The wrist of our writing robot ends in a round barrel, 98 mm across, open at its flat end. It needs a cap that keeps splashes and dust off the drive board and lets a status lamp be seen.

Take the barrel's end face and axis as datum. Three M3 threads, 7 mm deep, sit in that face on an 82 mm circle, 120° apart, the first on the side away from the tool. The board lies 1.2 mm inside the face, and its wires need 6 mm of free height beyond the face. A foam ring, 91 mm inside, 96 mm outside and 2 mm thick, is stuck to the cap as its seal. The lamp shines through an opal window, 50 × 8 mm with round ends and 2 mm thick, centred on the axis and lying across the hand. Visitors may touch the cap, so no sharp edges. Yearly need: 150.

A cap 98 mm across continues the barrel, and 10 mm of height with a 2.5 mm crown leaves 7.5 mm inside, enough for the 6 mm of wires. The outer edge has an 8 mm radius for hands.

PA12 printed from powder needs no tool at 150 a year, and it makes groove, bosses and window seat in one step.

The foam ring sits in a groove 1.35 mm deep, which squeezes its 2 mm when the cap closes on the face. There is 0.9 mm of wall outside the groove and 1 mm inside it. The screws stand inside the ring, in bosses of 11.8 mm, with 3 mm of material under each sunk head. Their holes therefore bypass the foam, and under a dry head water would creep through and on to the board. So each screw goes in with neutral-cure silicone sealant all round under its head, renewed whenever the cap has been off.

For the window I make a pocket with 0.15 mm of play all round and 1.5 mm deep, so the window stands 0.5 mm proud. The opening behind it is 47 × 5 mm, which leaves a ledge about 1.6 mm wide for the adhesive.

The window's rim and the mouths of the three screw holes also lie within a visitor's reach. A square rim would stand out by its 0.5 mm, so I ask the window's designer for a 0.5 mm radius round it. The screw holes open half on the cap's rounded edge, where a plain mouth would leave a sharp edge of 67°. A 90° countersink, 9 mm across, breaks each mouth by 1.4 mm on the flat and still by 0.5 mm where the edge falls away.

CAD program (CadQuery, mm):

```python
"""Wrist cap, in the wrist's frame: the barrel's axis is y and its end face lies at y = -50. The cap rises from there toward -y; the tool is toward -x."""

import cadquery as cq

CLEAR = 3.4
CAP_HEAD = 5.5  # ISO 4762
COVER_WALL = 2.5
COVER_SEAT = 3
COVER_BOSS = 8.8
GASKET_W = 2.5
GASKET_GROOVE = 1.35
GASKET_PLAY = 0.1
GASKET_LIP = 1
HEAD_D = 98
CAP_TOP = 60
CAP_EDGE = 8
CAP_MOUTH = 9  # countersink that breaks the screw holes' mouths, which lie half on that edge's radius
DECK = 50  # the cover's seat
COVER_PCD = 82
LIGHT_L, LIGHT_W, LIGHT_T, LIGHT_ANGLE = 50, 8, 2, 90  # pale window in the wrist cap


def level(height):
    """A workplane across the barrel's axis, facing -y."""
    return cq.Workplane("XZ", origin=(0, -height, 0))


r = HEAD_D / 2
gasket_r = (COVER_PCD + COVER_BOSS) / 2  # inside of the gasket's groove

bosses = level(DECK - 1).polarArray(COVER_PCD / 2, 0, 360, 3).circle(COVER_BOSS / 2 + 1.5).extrude(30)
room = (
    level(DECK - 1)
    .circle(r - COVER_WALL)
    .extrude(CAP_TOP - COVER_WALL - DECK + 1)
    .faces("<Y")
    .edges()
    .fillet(CAP_EDGE - COVER_WALL)
    .intersect(level(DECK - 1).circle(gasket_r - GASKET_LIP).extrude(30))
    .cut(bosses)
)

gasket_groove = (
    level(DECK - 1)
    .circle(gasket_r + GASKET_W + 2 * GASKET_PLAY)
    .circle(gasket_r)
    .extrude(GASKET_GROOVE + 1)
)

light_z = CAP_TOP - LIGHT_T + 0.5
light = level(light_z).slot2D(LIGHT_L + 0.3, LIGHT_W + 0.3, LIGHT_ANGLE).extrude(LIGHT_T)
light_window = level(light_z).slot2D(LIGHT_L - 3, LIGHT_W - 3, LIGHT_ANGLE).extrude(-COVER_WALL)

# the screws' heads are bedded in sealant
hole_r, head_r, mouth_r = CLEAR / 2, (CAP_HEAD + 0.7) / 2, CAP_MOUTH / 2
screw_hole = (
    cq.Workplane("XZ")
    .polyline([
        (0, DECK - 1),
        (hole_r, DECK - 1),
        (hole_r, DECK + COVER_SEAT),
        (head_r, DECK + COVER_SEAT),
        (head_r, CAP_TOP - mouth_r + head_r),
        (mouth_r + 0.05, CAP_TOP + 0.05),
        (0, CAP_TOP + 0.05),
    ])
    .close()
    .revolve(360, (0, 0), (0, 1))
    .val()
)
screw_holes = level(0).polarArray(COVER_PCD / 2, 0, 360, 3).eachpoint(lambda loc: screw_hole.moved(loc), True)

result = (
    level(DECK)
    .circle(r)
    .extrude(CAP_TOP - DECK)
    .faces("<Y")
    .edges()
    .fillet(CAP_EDGE)
    .cut(room)
    .cut(gasket_groove)
    .cut(light)
    .cut(light_window)
    .cut(screw_holes)
)
```
